Inside each blast wheel's housing, shot rebounds onto the front plate. We want a replaceable wear plate there, one for each of the machine's eight wheels, 160 a year.

Heights count from the housing's mounting face, widths from the wheel's axis. The front is 10 mm plate, with 11 mm holes 210 mm to either side at height 80 for M10 bolts. A round cage, 140 mm across, comes through at height 250 and is turned by hand to aim the stream.

The end shields' cheeks start about 204 mm to either side. They stand 11 mm off the front plate, so the wear plate has to fit behind them. The lid lies at height 500, where the housing is 500 mm wide inside. On five wheels the plate is changed through the lid. On the three under the hopper it goes out through the mouth, 700 by 174 mm.

There are 11 mm between the housing's front and the end shields' cheeks, so I use 10 mm plate and leave 1 mm of play. It is wear steel of 450 HB, laser-cut and left bare, since shot would strip any paint.

The plate is 460 mm wide. That laps 26 mm behind the cheeks on each side and still passes the 500 mm opening under the lid with 20 mm to spare at each edge. It is 494 mm high, from the mounting face to 6 mm below the lid.

The 142 mm hole leaves 1 mm all round the cage, so the cage can still be turned.

Both M10 threads are in the liner itself. Bolts 20 mm long come from outside through 10 mm of housing and end flush with the liner's face, so there is no head or nut in the blast. The cheeks cover the thread ends. At about 17 kg, one fitter can draw the plate out.

CAD program (build123d, mm):

```python
"""Front liner."""

from math import atan2, cos, degrees, dist, radians, sin, tan
from build123d import *

LINER_T = 10
WHEEL_Z = 250
CAGE_D = 140
SIDE_LINER_HALF = 230
SIDE_LINER_BOLTS = [(-210, 80), (210, 80)]
CASE_END = (4, 494)
CUT = Mode.SUBTRACT
WAYS = {"X": (1, 0, 0), "Y": (0, 1, 0), "Z": (0, 0, 1)}


def across(axis, at):
    """The sketch plane square to an axis; its coordinates are (y, z), (x, z) or (x, y)."""
    return {"X": Plane.YZ.offset(at), "Y": Plane.XZ.offset(-at), "Z": Plane.XY.offset(at)}[axis]


def radial(r, angle, about=(0, 0)):
    return about[0] + r * cos(radians(angle)), about[1] + r * sin(radians(angle))


def heading(a, b):
    return degrees(atan2(b[1] - a[1], b[0] - a[0]))


def rectangle(u0, u1, v0, v1, r=0):
    return [(u0, v0, r), (u1, v0, r), (u1, v1, r), (u0, v1, r)]


def outline(plane, corners):
    """A sketch through corners (u, v) or (u, v, radius)."""
    ends = []
    for before, p, after in zip([corners[-1], *corners], corners, [*corners[1:], corners[0]]):
        r = p[2] if len(p) > 2 else 0
        turn = (heading(p, after) - heading(before, p) + 180) % 360 - 180
        reach, rise = r * tan(radians(abs(turn) / 2)), r / cos(radians(turn / 2)) - r
        inward = heading(before, p) + turn / 2 + (90 if turn > 0 else -90)
        ends.append((radial(reach, heading(p, before), p), radial(rise, inward, p), radial(reach, heading(p, after), p)))
    with BuildSketch(plane) as sketch:
        with BuildLine():
            for (a, middle, b), following in zip(ends, [*ends[1:], ends[0]]):
                if dist(a, b) > 1e-6:
                    ThreePointArc(a, middle, b)
                if dist(b, following[0]) > 1e-6:
                    Line(b, following[0])
        make_face()
    return sketch.sketch


def prism(axis, corners, a, b, mode=Mode.ADD):
    extrude(outline(across(axis, a), corners), amount=b - a, dir=WAYS[axis], mode=mode)


def rounds(axis, centres, d, a, b, bore=0, mode=Mode.ADD):
    with BuildSketch(across(axis, a)) as sketch:
        with Locations(*centres):
            Circle(d / 2)
            if bore:
                Circle(bore / 2, mode=CUT)
    extrude(sketch.sketch, amount=b - a, dir=WAYS[axis], mode=mode)


def holes(axis, centres, d, a, b):
    rounds(axis, centres, d, a, b, mode=CUT)


hole = CAGE_D + 2

with BuildPart() as part:
    prism("X", rectangle(-SIDE_LINER_HALF, SIDE_LINER_HALF, 0, CASE_END[1], 5), 0, LINER_T)
    holes("X", [(0, WHEEL_Z)], hole, 0, LINER_T)
    holes("X", SIDE_LINER_BOLTS, 10, 0, LINER_T)

result = part.part
```
